Between the body of a bone saw and its blade head runs a hollow neck with the turning crank inside. It must hold head, motor and crank bearing in line. Positions run from its seat on the body toward the blade.

- Body: 26 mm bore behind the seat, a 42.6 mm recess in front, four M3 threads on a 34 mm circle and a 3 mm dowel on the same circle.
- Motor: front face at -14 mm, with an M14 x 1 male thread 5 mm long.
- Crank: 10 mm across, from -7 mm.
- Crank bearing: 6 x 13 x 5 mm, from 50 to 55 mm, with 143 N reversing at 200 Hz just ahead of it.
- Head: a 20 mm bore, seated at 48 mm. The neck may not reach past 56 mm, where the roller turns.
- Cross force at the blade's tip, 166 mm out: 30 N.
- Fluid-tight to the body; steam at 134 °C. 100 a year.

Motor thread, body pilot, bearing seat and head spigot all lie on one axis, so the neck is a single turned piece, 70 mm long. 303 stainless machines well, stands the steam and is stiff for its size.

The tube is 22 mm across with an 11.5 mm bore, which clears the crank by 0.75 mm. The 30 N cross force gives 30 x 161 / 967 = 5 MPa at its root, and about the same at the bearing seat, where 3.5 mm of wall remains. Strength is no issue; the thick wall is there to keep the blade in line.

A flange of 42 mm, 5 mm thick, takes four M3 screws and the dowel that clocks the head. Behind it a 26 mm pilot carries an O-ring, so the joint is sealed before the screws.

The spigot is 20.06 mm for a press fit in the head. That squeezes the bearing's seat inside it, so the seat is bored to 13.03 mm and the bearing is bonded. The bearing must be bought with extra play.

CAD program (CadQuery, mm):

```python
"""Saw neck. z runs toward the blade, and the seat on the body lies at z = 40."""

import cadquery as cq

SLIP = 0.015  # off the radius of a pilot
TIGHT = 0.015  # the pressed spigot has twice this on its radius
LEAD = 0.4  # lead-in chamfer
GLAND = 1.15
GROOVE = 2.15
CLEARANCE = {2: 2.4, 2.5: 2.9, 3: 3.4, 4: 4.5, 5: 5.5, 6: 6.6, 8: 9, 10: 11}
BALL_BEARINGS = {624: (2, 6.5, 5), 686: (3, 6.5, 5), 6700: (5, 7.5, 4), 6701: (6, 9, 4), 6801: (6, 10.5, 5), 6802: (7.5, 12, 5),
                 6803: (8.5, 13, 5), 6804: (10, 16, 7), 6805: (12.5, 18.5, 7), 6806: (15, 21, 7)}  # inner radius, outer radius, width
SAW_BORE = 13
BODY_BELLY = 40
NECK_RADIUS, NECK_TOP, NECK_END, NECK_TIP, NECK_SPIGOT = 11, 26, 88, 96, 10
NECK_FLANGE, NECK_CIRCLE, NECK_SEAL = (21, 5), 17, 32
SAW_SEAT = BALL_BEARINGS[686][1] + SLIP  # the crank bearing is bonded in it

rim, back = NECK_FLANGE[0], BODY_BELLY + NECK_FLANGE[1]
pilot, spigot = SAW_BORE - SLIP, NECK_SPIGOT + 2 * TIGHT

neck = (
    cq.Workplane("XZ")
    .polyline([
        (7, NECK_TOP), (pilot, NECK_TOP),
        (pilot, NECK_SEAL), (SAW_BORE - GLAND, NECK_SEAL), (SAW_BORE - GLAND, NECK_SEAL + GROOVE), (pilot, NECK_SEAL + GROOVE),
        (pilot, BODY_BELLY), (rim, BODY_BELLY), (rim, back), (NECK_RADIUS + 2, back), (NECK_RADIUS, back + 2),
        (NECK_RADIUS, NECK_END), (spigot, NECK_END), (spigot, NECK_TIP), (SAW_SEAT, NECK_TIP),
        (SAW_SEAT, NECK_TIP - 6), (5.75, NECK_TIP - 6), (5.75, NECK_TOP + 10), (6.5, NECK_TOP + 10),
        (6.5, NECK_TOP + 7), (7, NECK_TOP + 7),  # M14 x 1
    ])
    .close()
    .revolve(360, (0, 0), (0, 1))
)
neck = neck.faces(">Z").edges().chamfer(LEAD)
neck = neck.faces("<Z").edges(cq.selectors.RadiusNthSelector(-1)).chamfer(LEAD)
neck = neck.edges(cq.selectors.RadiusNthSelector(-1)).chamfer(LEAD)  # both edges of the rim

flange = cq.Workplane("XY", origin=(0, 0, BODY_BELLY))
neck = neck.cut(flange.polarArray(NECK_CIRCLE, 45, 360, 4).circle(CLEARANCE[3] / 2).extrude(NECK_FLANGE[1]))
neck = neck.cut(flange.center(0, NECK_CIRCLE).circle(3 / 2 + SLIP).extrude(NECK_FLANGE[1]))

result = neck
```
